This is the soft ring that makes a knife gate valve tight at 16 bar. The gate slides across it, then is pressed onto it.

Measured from the floor of its groove, toward the gate:
- Groove in the iron body: 66 mm diameter, 0 to 3 mm.
- Above the groove: a 59 mm bore up to 6.0 mm, then 61.6 mm. The step at 6.0 mm belongs to a loose plastic ring, which the seat must hold down.
- Inside: a steel sleeve of 54.06 mm, up to 7.0 mm, pressed in after the seat.
- The gate passes at 8.0 mm and rests at 7.6 mm on the plastic ring, which takes the main load.
- The gate must not pull the seat out, and no water may creep behind it.
- Water with grit, up to 95 °C.
- Fitted by hand through a 55 mm inlet; replaceable.
- Quantity: 800 a year, plus spares.

Hot water points to EPDM, and a closed ring with an undercut shape points to compression moulding. The flash line must stay off the sealing lip.

The section is an L with a small bead. The upright is about 2.5 mm thick, filling the space between sleeve and bore, and stands 8.5 mm high when free. The gate therefore squeezes it by 0.5 mm in passing and 0.9 mm at rest, or 11% of its height. Its top corners are rounded by 1.1 mm, so the gate's edge meets a curve.

The heel is 2.5 mm thick and 67.8 mm across when free. In the 66 mm groove that is 0.9 mm of squeeze on each side, 13% of its radial width. This closes the path behind the seat, and the undercut keeps the gate from dragging it out.

A 61 mm bead from 6 to 7 mm up rests on the plastic ring's step. The rubber folds to enter the 55 mm inlet.

CAD program (CadQuery, mm):

```python
"""Seat. The groove's floor lies at z = -11, and the gate is toward +z."""

import cadquery as cq

RETAINER_SEAT = (54, -18)
HEEL_GROOVE = (66, -11, -8)
GATE_T = 6
PRESS = 0.06
LIP_W, HEEL_T, BEAD, HEEL_SQUEEZE = 2.5, 2.5, (61, -5, -4), 0.9  # seat section; its bead holds the slide ring down
SQUEEZE = 0.5
LIP_D = RETAINER_SEAT[0] + 2 * LIP_W
RETAINER_R = (RETAINER_SEAT[0] + PRESS) / 2

r, (groove, floor, _) = RETAINER_R, HEEL_GROOVE
heel_r, lip_r = groove / 2 + HEEL_SQUEEZE, LIP_D / 2
top = SQUEEZE - GATE_T / 2
bead_d, bead_low, bead_high = BEAD

section = (
    cq.Sketch()
    .polygon(
        [
            (r, floor),
            (heel_r, floor),
            (heel_r, floor + HEEL_T),
            (lip_r, floor + HEEL_T),
            (lip_r, bead_low),
            (bead_d / 2, bead_low),
            (bead_d / 2, bead_high),
            (lip_r, bead_high),
            (lip_r, top),
            (r, top),
            (r, floor),
        ]
    )
    .vertices(">X or >Y")
    .fillet(1.1)
)
seat = cq.Workplane("XZ").placeSketch(section).revolve(360, (0, 0, 0), (0, 1, 0))

result = seat
```
